Fifteen lines leave a robot's base through a vertical tube. On the turret the top of this passage must be shut against coolant, and the lines gripped where their twist ends.

Positions in mm from the tube's axis (x right, y to the rear):
- 9 mm lines at (−4.7, 0), (11, 5) and (11, −5).
- On a 19 mm circle round the first, nine lines every 40° from 0°: 5 mm each, but 6 mm at 120°.
- 5 mm lines at (4.3, ±12.6); a 3 mm wire at (−2, 14.6).
- Opening: 50 mm. The seat is about 100 mm wide, as cast, and falls 1.2° from the middle to left and right; behind y = 30 a motor's raised seat is in the way.
- A steel plate, 94 × 52 mm with a 42 mm hole for the lines, is screwed down on four 8 mm posts at (±39, ±12). There it stands 10 mm above the seat.

The lines are threaded before their plugs go on. Oil and coolant are present.

The plate stops 10 mm above the seat, so I make the rubber 12 mm thick. The 2 mm of squeeze, 2.7 mm at the middle where the seat is higher, presses the block on the seat. The holes for the posts have 0.5 mm of play.

The lines' holes all lie within the plate's 42 mm hole and over the opening, where the rubber is free above and below and is pushed only from the sides. At the lines' own diameters they would not be sure to close or grip. So I make them a tenth smaller: 8.1, 5.4, 4.5 and 2.7 mm for lines of 9, 6, 5 and 3 mm. The rubber then grips each line by its own stretch. Soapy water eases the lines through, and dries.

Nitrile stands oil and coolant. Some webs between holes are only about 1.5 mm wide. In 12 mm of rubber that is too fine to punch, so the block is compression moulded with a pin for each hole.

It measures 94 × 56 mm and takes in all four posts. Front and rear it overlaps the 50 mm opening by 3 mm. That is the place to watch for leaks. The play on the posts takes 0.25 mm of it and the moulding tolerance about as much again, which leaves 2.5 mm. A block of 52 mm, like the plate, would overlap by 1 mm and keep only 0.5 mm, too little on a cast face to keep coolant out. At 56 mm the block ends at y = 28, clear of the motor's seat. The rubber is squeezed only where the plate covers it, so I ask the plate's designer to make that 94 × 56 mm too.

The model, in build123d:

```python
"""Harness seal."""

import math
from functools import cache
from typing import NamedTuple
from build123d import *

ORIGIN = (0, 0)


def chamfered(profile):
    """Corners (radius, height); a third number chamfers that corner."""
    points = []
    for k, (r, z, *cut) in enumerate(profile):
        for r2, z2, *_ in [profile[k - 1], profile[(k + 1) % len(profile)]] if cut else []:
            share = cut[0] / math.dist((r, z), (r2, z2))
            points.append((r + (r2 - r) * share, z + (z2 - z) * share))
        points += [] if cut else [(r, z)]
    return points


def turned(profile, at=Location(), mode=Mode.ADD):
    """Revolves a profile about z."""
    section = Face(Wire.make_polygon([(r, 0, z) for r, z in chamfered(profile)]))
    add(at * Solid.revolve(section, 360, Axis.Z), mode=mode)


WAYS = {"+X": (1, 0, 0), "-X": (-1, 0, 0), "+Y": (0, 1, 0), "-Y": (0, -1, 0), "+Z": (0, 0, 1), "-Z": (0, 0, -1)}
DRILL_POINT = 140
FACE_GROOVES = {3: (4, 2.3), 1.5: (2, 1.15)}  # an O-ring's cord: width and depth
NOTCH, NOTCH_DEPTH = 6, 4  # they set a slot's default width and rise; this part has no slot


def aimed(origin, z, x=None):
    """A place whose z and x point the named ways."""
    return Location(Plane(origin, WAYS[x or ("+Y" if z[1] == "X" else "+X")], WAYS[z]))


def polar(radius, turn, about=ORIGIN):
    return about[0] + radius * math.cos(math.radians(turn)), about[1] + radius * math.sin(math.radians(turn))


def ring(d, count, start=0, about=ORIGIN):
    return [polar(d / 2, start + 360 * k / count, about) for k in range(count)]


def corners(u, v, about=ORIGIN):
    return [(about[0] + a * u, about[1] + b * v) for a, b in ((1, 1), (-1, 1), (-1, -1), (1, -1))]


class Side(NamedTuple):
    """A face square to an axis: the way it looks, and its coordinate. Spots on it are given by the other two coordinates, in order."""
    out: str
    level: float

    def raised(self, by):
        return Side(self.out, self.level + by * sum(WAYS[self.out]))

    def point(self, spot=ORIGIN):
        k = "XYZ".index(self.out[1])
        return (*spot[:k], self.level, *spot[k:])

    def at(self, spot=ORIGIN):
        return aimed(self.point(spot), self.out)


class Flat(NamedTuple):
    """Metal milled away over a side, up to rise above it; round if size is one number."""
    side: Side
    spot: tuple
    size: float | tuple
    rise: float
    corner: float = 0


class Seat(NamedTuple):
    """A stepped bore: (diameter, depth) from the mouth inward; each step has a lead-in."""
    side: Side
    spot: tuple
    steps: list
    lead: float = 0.8


class Groove(NamedTuple):
    """The face groove of an O-ring of that bore."""
    side: Side
    spot: tuple
    bore: float
    cord: float = 3

    @property
    def width(self):
        return FACE_GROOVES[self.cord][0]

    @property
    def depth(self):
        return FACE_GROOVES[self.cord][1]


class Slot(NamedTuple):
    """The cut of an end mill between two spots of a side, which is its floor."""
    side: Side
    start: tuple
    end: tuple
    width: float = NOTCH
    rise: float = NOTCH_DEPTH + 1


def hole_profile(h):
    low, tip = -h.drilled, h.drill / 2 / math.tan(math.radians(DRILL_POINT / 2))
    mouth = [(0, h.sink[1]), (h.sink[0] / 2, h.sink[1]), (h.sink[0] / 2, 0), (h.d / 2, 0)] if h.sink else [(0, 0.5), (h.d / 2, 0.5)]
    if h.through:
        return [*mouth, (h.d / 2, low - 0.5), (0, low - 0.5)]
    return [*mouth, (h.d / 2, -h.depth), *([(h.drill / 2, -h.depth), (h.drill / 2, low)] if h.drill < h.d else []), (0, low - tip)]


def seat_profile(seat):
    profile, top = [(0, 0.01), (seat.steps[0][0] / 2 + seat.lead + 0.01, 0.01)], 0
    for k, (d, depth) in enumerate(seat.steps):
        profile += [(d / 2 + seat.lead, -top)] * bool(k) + [(d / 2, -top - seat.lead), (d / 2, -depth)]
        top = depth
    return profile + [(0, -top)]


def machine(*features):
    """Cuts flats, seats, grooves, slots and holes out of the piece in hand."""
    for f in features:
        if isinstance(f, Flat):
            with BuildSketch(Plane(f.side.at(f.spot))) as shape:
                if not isinstance(f.size, tuple):
                    Circle(f.size / 2)
                elif f.corner:
                    RectangleRounded(*f.size, f.corner)
                else:
                    Rectangle(*f.size)
            extrude(shape.sketch, amount=f.rise, dir=WAYS[f.side.out], mode=Mode.SUBTRACT)
        elif isinstance(f, Seat):
            turned(seat_profile(f), f.side.at(f.spot), Mode.SUBTRACT)
        elif isinstance(f, Groove):
            inner, outer = (f.bore + f.cord - f.width) / 2, (f.bore + f.cord + f.width) / 2
            turned([(inner, 0.01), (outer, 0.01), (outer, -f.depth), (inner, -f.depth)], f.side.at(f.spot), Mode.SUBTRACT)
        elif isinstance(f, Slot):
            start, end = Vector(f.side.point(f.start)), Vector(f.side.point(f.end))
            with BuildSketch(Plane((start + end) / 2, end - start, WAYS[f.side.out])) as shape:
                SlotCenterToCenter((end - start).length, f.width)
            extrude(shape.sketch, amount=f.rise, dir=WAYS[f.side.out], mode=Mode.SUBTRACT)
        else:
            with Locations(*[f.side.at(spot) for spot in f.spots]):
                turned(hole_profile(f), mode=Mode.SUBTRACT)


LEAD_D = 5
SEAL_SIZE = (94, 56)  # front and rear it overlaps the 50 mm opening by 3; the plate over it needs the same size
SEAL_THICK = 12
SEAL_SPOTS = corners(39, 12)
SPACER = (8, 10)
BUNDLE_X, BUNDLE_SPOTS, BUNDLE_SIZES = -4.7, [ORIGIN, *ring(19, 9, 200)], (9, *[LEAD_D] * 7, 6, LEAD_D)  # the lines to the elbow: nine round the J3 motor's
TURRET_LINES = [((11, 5), 9), ((4.3, 12.6), 5), ((11, -5), 9), ((4.3, -12.6), 5)]  # beside them in the tube: power and encoder of J1 and J2
EARTH_D = 3
TURRET_EARTH_SLOT = (-2, 14.6)
HARNESS = [*[((BUNDLE_X + u, v), d) for (u, v), d in zip(BUNDLE_SPOTS, BUNDLE_SIZES)], *TURRET_LINES, (TURRET_EARTH_SLOT, EARTH_D)]  # they lie so from the bush in the base to the seal


def punch(spots, d):
    with Locations(*spots):
        Circle(d / 2, mode=Mode.SUBTRACT)


def plate(flat, thick, *drilled):
    with BuildPart() as piece:
        extrude(flat, amount=thick, dir=(0, 0, 1))
        machine(*drilled)
    return piece.part


SEAL_CORNER = 4
LINE_FIT = 0.9  # a line's hole as a share of its diameter: over the opening the rubber grips only by its own stretch
SEAL_HOLES = [*[(spot, SPACER[0] + 0.5) for spot in SEAL_SPOTS], *[(spot, LINE_FIT * d) for spot, d in HARNESS]]


def harness_seal_flat():
    with BuildSketch() as flat:
        RectangleRounded(*SEAL_SIZE, SEAL_CORNER)
        for spot, d in SEAL_HOLES:
            punch([spot], d)
    return flat.sketch


@cache
def make_harness_seal():  # outside the opening it is squeezed from 12 to 10 between seat and plate
    return plate(harness_seal_flat(), SEAL_THICK)


result = make_harness_seal()
```
